A small shaft in a robot's wrist takes a belt pulley's drive to a mitre gear. Positions are measured outward from the point where the gears' axes cross.

- Mitre gear: bore 8 with a 3 mm keyway, hub ending at 23. The shaft may start no nearer than 10.
- Shim: from 23 to 25.
- Two ball bearings, 8 × 19 × 6: from 25 to 31 and from 46 to 52, with a spacer between the inner rings.
- Lip seal: for a 10 mm surface, from 53.5 to 60.5.
- Pulley: bore 8 with a 3 mm keyway, from 61.5 to 73.5.

Keys are 3 × 3 × 10. Peak torque is 0.8 N m and top speed 5,900 rpm. The gear end runs in grease. Inner rings are pressed on; gear and pulley must come off by hand. 400 a year.

Everything but the pulley and the seal goes on from the gear's end, so the shaft has one shoulder for the whole stack. The 10 mm seal surface provides it: it starts at 52, where the outer bearing ends, and its other end at 61.5 locates the pulley.

The bearing seat is ground to 8.004 mm for a light press. Under the gear and pulley the shaft is 7.99, so these slide on, and the bearings pass the gear's seat without scraping.

Each key sits 1.8 mm deep and leaves about 6.2 mm of the 8 mm section. At 0.8 N m that sees some 17 MPa, which C45 takes without hardening. The seal's surface does not: at 5,900 rpm the lip rubs at 3.1 m/s, and would wear a groove in soft C45, at about 200 HB, and let the grease out. So that surface is induction-hardened to at least 45 HRC from 53.5 to 60.5 before it is ground. Both keyseats face the same way and are milled in one clamping, before the hardening, as the pulley's begins only 2 mm from the hard band. The shaft is 62.5 mm long and turned from a sawn slug, one end at a time; the seats and the seal's surface are ground last.

The model, in FreeCAD:

```python
"""Bevel shaft."""

import FreeCAD as App
import Part
from FreeCAD import Vector

GRIP = 0.008
HUB_KEY = 3
HUB_KEY_L = 10
HUB_KEY_RISE = 1.2
HUB_SHAFT_R = 8 / 2


def hub_keyseat(middle, length=HUB_KEY_L):
    """The room of a key in one of the wrist's shafts."""
    x, r = HUB_SHAFT_R + HUB_KEY_RISE - HUB_KEY, HUB_KEY / 2
    low, high = middle - length / 2, middle + length / 2
    a, b = Vector(x, -r, low + r), Vector(x, r, low + r)
    c, d = Vector(x, r, high - r), Vector(x, -r, high - r)
    slot = Part.Wire([
        Part.Arc(a, Vector(x, 0, low), b).toShape(),
        Part.LineSegment(b, c).toShape(),
        Part.Arc(c, Vector(x, 0, high), d).toShape(),
        Part.LineSegment(d, a).toShape(),
    ])
    return Part.Face(slot).extrude(Vector(HUB_KEY, 0, 0))


PULLEY_Y = 61.5
MITRE_BACK = 23
SMALL_BEARING, SMALL_BEARING_Y = (8, 19, 6), (25, 46)  # 698
BEVEL_SEAL = (10, 22)  # under the seal the shaft is induction-hardened to at least 45 HRC, then ground
GEAR_SEAT = SMALL_BEARING[0] - 0.01  # only the inner rings are pressed
_inner, _outer = SMALL_BEARING_Y
BEVEL_JOURNAL, BEVEL_SHAFT_FROM, BEVEL_SHAFT_TO = SMALL_BEARING[0] + GRIP / 2, 11, 73.5
_seat, _journal, _land, _collar = GEAR_SEAT / 2, BEVEL_JOURNAL / 2, BEVEL_SEAL[0] / 2, _outer + SMALL_BEARING[2]
BEVEL_SHAFT = [(_seat - 0.5, BEVEL_SHAFT_FROM), (_seat, BEVEL_SHAFT_FROM + 0.5), (_seat, _inner - 1), (_journal, _inner - 0.5), (_journal, _collar), (_land, _collar), (_land, PULLEY_Y - 1), (_land - 0.4, PULLEY_Y),
               (_seat, PULLEY_Y), (_seat, BEVEL_SHAFT_TO - 0.5), (_seat - 0.5, BEVEL_SHAFT_TO)]
MITRE_KEY_Z, PULLEY_KEY_Z = (BEVEL_SHAFT_FROM + MITRE_BACK) / 2, (PULLEY_Y + BEVEL_SHAFT_TO) / 2
BEVEL_KEYSEATS = [hub_keyseat(z) for z in (MITRE_KEY_Z, PULLEY_KEY_Z)]

profile = [(0, BEVEL_SHAFT_FROM), *BEVEL_SHAFT, (0, BEVEL_SHAFT_TO), (0, BEVEL_SHAFT_FROM)]
outline = Part.makePolygon([Vector(r, 0, z) for r, z in profile])
shaft = Part.Face(outline).revolve(Vector(0, 0, 0), Vector(0, 0, 1), 360)
for keyseat in BEVEL_KEYSEATS:
    shaft = shaft.cut(keyseat)

result = shaft
Part.show(result)
```
